This is the bed of a linear motor axis with two carriages, 584 mm long between its end plates. Datum: middle of the underside; x along, y across, z up.

- Machine: M5 screws at x 0, ±120, ±240, y ±32; 5 mm dowels at x ±180, y −32.
- Two rails, 15 mm wide, at y ±45.5, z 18; ten M4 each at 60 mm pitch. The −y rail is the reference.
- Four magnet plates, 50 mm wide, at 144 mm pitch, z 8. Each has six M4 (48 mm pitch, y ±19.5) and a 4 mm pin at +24, −19.5 from its middle.
- Scale tape, 8 mm wide, facing −y at y −67, z 34.5.
- End plates: M5 at y ±32, z 7.5 and y ±59.5, z 16; 4 mm dowels at y ±46, z 8.
- Sensors clamp anywhere along the +y side at z 8, with M3 nuts.
- M4 earth point.
- Carriages reach y ±63 below z 49.5.
- Each carriage, 100 mm long, pulls the plates up with 660 N.
- Width 140 mm at most; 300 a year.

Everything but the holes runs straight through, so I extrude the section in 6063-T6, saw it and mill only the faces that locate something. It is anodised, with threads, dowel fits and the earth seat left bare.

The bed under the magnets is 8 mm thick. Even if the base were that thin over the whole 91 mm between the rails, 660 N on 100 mm of length would lift it only about 35 µm. It is also deep enough for M4 threads right through.

The rail seats are 18 mm thick. The reference rail bears on a 2.5 mm shoulder; the other shoulder stands 0.3 mm back, so the second rail can be set parallel. The machine screws sit between bed and rail, with heads sunk in 9 mm bores.

Side walls rise to z 48, 1.5 mm under the carriages. The −y wall is milled back 0.5 mm from z 30.5 up, which leaves a ledge to lay the tape against. A T-slot in each side, 5.8 mm wide with a 3.4 mm mouth, holds M3 nuts from turning.

CAD program (CadQuery, mm):

```python
"""Twin base."""

from math import radians, tan
import cadquery as cq

TWIN_L = 584  # between the end plates
BODY_W = 138
PITCH = {2.5: 0.45, 3: 0.5, 4: 0.7, 5: 0.8}
CORE_DRILL = {2.5: 2.05, 3: 2.5, 4: 3.3, 5: 4.2}
CLEARANCE = {2.5: 2.9, 3: 3.4, 4: 4.5, 5: 5.5}
RUN_OUT = 3  # pitches of drilled hole under a blind thread
DRILL_POINT = 118
LEAD_IN, MOUTH = 0.5, 0.3  # chamfers on shoulders, and on tapped and reamed holes
DOWEL_D = 4
DOWEL_DEPTH = 7
DOWEL_DRILL = 3.8
CHIP_ROOM = 0.5
WALL_OUT, WALL_IN, WALL_TOP, LEDGE_Z = 67.5, 64.5, 48, 21.5
BED_W, BED_Z = 50.4, 8  # magnet bed
SEAT_Z, SEAT_OUT, SHOULDER_Z = 18, 54, 20.5  # rail seats
FOLLOWER_PLAY = 0.3  # between the second rail and its shoulder
SLOT_Z, SLOT_MOUTH, SLOT_LIP = 8, 3.4, 1.5
SLOT_W, SLOT_DEPTH = 5.8, 4.5  # T-slot for ISO 4032 M3 nuts
LINE_Z, LINE_W, LINE_DEPTH = 4.5, 0.8, 0.3
SCALE_SEAT_Y = 67  # milled parallel to the reference rail; the tape is laid against the ledge under it
DATUM_D = 5  # H7, on a line parallel to the reference rail, for two dowels in the machine's bed
BOND_IN, BOND_Z, BOND_THREAD, BOND_SIDE = 22, 16, 9, 1  # M4 for the machine's earth wire; thread and seat stay bare
MOUNT_Y, MOUNT_PITCH, MOUNT_BORE, MOUNT_FLOOR = 32, 120, 9, 13  # for ISO 4762 M5 into the machine
END_SCREWS = [(side * y, z) for y, z in ((32, 7.5), (59.5, 16)) for side in (-1, 1)]
END_DOWELS = [(side * 46, 8) for side in (-1, 1)]
END_THREAD, RAIL_THREAD = 12, 10.5
RAIL_Y = 45.5
RAIL_W = 15
RAIL_PITCH = 60
POLE = 12
PLATE_POLES = 12
PLATE_L = POLE * PLATE_POLES
YOKE_SCREW_Y = 19.5
YOKE_SCREW_PITCH = 48
PIN_AT = (24, -YOKE_SCREW_Y)
PIN_DEPTH = 5
TAPE_W = 8
HEAD_H = 24
HEAD_TOP = 46.5
HEAD_Z = HEAD_TOP - HEAD_H / 2
TAPE_Z = HEAD_Z  # optics and index lie on the middle of head and tape, so a head reads either way up
SIDES = (-1, 1)


def row(count, pitch):
    return [(k - (count - 1) / 2) * pitch for k in range(count)]


def mirrored(half):
    """A closed outline, from its right half going up."""
    return [*half, *((-a, b) for a, b in reversed(half))]


def blind_hole(places, d, depth, drill_d, drill_depth):
    """A chamfered hole, finished to d, that ends in its drill's point."""
    point = drill_depth + drill_d / 2 / tan(radians(DRILL_POINT / 2))
    corners = [(0, 0), (0, -point), (drill_d / 2, -drill_depth), (drill_d / 2, -depth), (d / 2, -depth), (d / 2, -MOUTH), (d / 2 + MOUTH, 0)]
    hole = cq.Workplane("XZ").polyline(corners).close().revolve(360, (0, 0), (0, 1)).val()
    return places.eachpoint(lambda loc: hole.moved(loc), True)


def tap(places, size, depth):
    return blind_hole(places, size, depth, CORE_DRILL[size], depth + RUN_OUT * PITCH[size])


def ream(places, depth):
    return blind_hole(places, DOWEL_D, depth, DOWEL_DRILL, depth + CHIP_ROOM)


def rail_holes(length):
    return row(length // RAIL_PITCH + (length % RAIL_PITCH > RAIL_PITCH / 2), RAIL_PITCH)


def track_plates(length):
    return row(length // PLATE_L, PLATE_L)


def yoke_holes():
    return [(x, side * YOKE_SCREW_Y) for x in row(PLATE_L // YOKE_SCREW_PITCH, YOKE_SCREW_PITCH) for side in SIDES]


def track_holes(length):
    return [(middle + x, y) for middle in track_plates(length) for x, y in yoke_holes()]


def mount_holes(length):
    return [(x, side * MOUNT_Y) for x in row((length - MOUNT_PITCH // 2) // MOUNT_PITCH + 1, MOUNT_PITCH) for side in SIDES]


def track_pins(length):
    return [(middle + PIN_AT[0], PIN_AT[1]) for middle in track_plates(length)]


def datum_holes(length):
    return [(end * (max(mount_holes(length))[0] - MOUNT_PITCH / 2), -MOUNT_Y) for end in SIDES]


def base_bond(length):
    """The place of the base's earth screw."""
    return cq.Plane((length / 2 - BOND_IN, BOND_SIDE * BODY_W / 2, BOND_Z), (1, 0, 0), (0, BOND_SIDE, 0))


def shoulder_y(side):
    """The scale side's rail is the reference and bears on its shoulder; the other is set parallel to it."""
    return side * (RAIL_Y - RAIL_W / 2 - (FOLLOWER_PLAY if side > 0 else 0))


def base_wall():
    """The base's section from its lower right corner, over the side wall, to the rail seat's edge."""
    out, lip, back = BODY_W / 2, BODY_W / 2 - SLOT_LIP, BODY_W / 2 - SLOT_LIP - SLOT_DEPTH
    t_slot = [(out, -SLOT_MOUTH / 2), (lip, -SLOT_MOUTH / 2), (lip, -SLOT_W / 2), (back, -SLOT_W / 2)]
    return [(out, 0), (out, LINE_Z - LINE_W / 2), (out - LINE_DEPTH, LINE_Z), (out, LINE_Z + LINE_W / 2),
            *((y, SLOT_Z + z) for y, z in t_slot), *((y, SLOT_Z - z) for y, z in reversed(t_slot)),
            (out, LEDGE_Z), (WALL_OUT, LEDGE_Z), (WALL_OUT, WALL_TOP), (WALL_IN, WALL_TOP), (WALL_IN, LEDGE_Z), (SEAT_OUT, LEDGE_Z)]


length = TWIN_L

shoulders = cq.Workplane("XY", origin=(0, shoulder_y(-1), SEAT_Z)).box(
    length, shoulder_y(1) - shoulder_y(-1), SHOULDER_Z - SEAT_Z, centered=(True, False, False)
)
bed = cq.Workplane("XY", origin=(0, 0, BED_Z)).box(length, BED_W, WALL_TOP, centered=(True, True, False))
scale_seat = cq.Workplane("XY", origin=(0, -WALL_OUT, TAPE_Z - TAPE_W / 2)).box(
    length, WALL_OUT - SCALE_SEAT_Y, WALL_TOP, centered=(True, False, False)
)

part = (
    cq.Workplane("YZ")
    .polyline(mirrored([*base_wall(), (SEAT_OUT, SEAT_Z)]))
    .close()
    .extrude(length / 2, both=True)
    .union(shoulders)
    .cut(bed)
    .cut(scale_seat)
)
part = (
    part.edges("|X")
    .edges(cq.selectors.BoxSelector((-1, -BODY_W / 2, SHOULDER_Z - 0.1), (1, BODY_W / 2, SHOULDER_Z + 0.1)))
    .chamfer(LEAD_IN)
)

on_seats = cq.Workplane("XY", origin=(0, 0, SEAT_Z))
on_bed = cq.Workplane("XY", origin=(0, 0, BED_Z))
on_shoulders = cq.Workplane("XY", origin=(0, 0, SHOULDER_Z))

rail_points = [(x, side * RAIL_Y) for x in rail_holes(length) for side in SIDES]
part = part.cut(tap(on_seats.pushPoints(rail_points), 4, RAIL_THREAD))
part = part.copyWorkplane(on_bed).pushPoints(track_holes(length)).cskHole(4, 4 + 2 * MOUTH, 90)
part = (
    part.copyWorkplane(on_shoulders)
    .pushPoints(mount_holes(length))
    .cboreHole(CLEARANCE[5], MOUNT_BORE, SHOULDER_Z - MOUNT_FLOOR)
)
part = part.cut(ream(on_bed.pushPoints(track_pins(length)), PIN_DEPTH))
for z, up in ((0, -1), (SHOULDER_Z, 1)):
    face = cq.Workplane(cq.Plane((0, 0, z), (up, 0, 0), (0, 0, up)))
    part = part.copyWorkplane(face).pushPoints(datum_holes(length)).cskHole(DATUM_D, DATUM_D + 2 * MOUTH, 90)
part = part.cut(tap(cq.Workplane(base_bond(length)).pushPoints([(0, 0)]), 4, BOND_THREAD))
for end in SIDES:
    face = cq.Workplane(cq.Plane((end * length / 2, 0, 0), (0, end, 0), (end, 0, 0)))
    part = part.cut(tap(face.pushPoints(END_SCREWS), 5, END_THREAD))
    part = part.cut(ream(face.pushPoints(END_DOWELS), DOWEL_DEPTH))

result = part
```
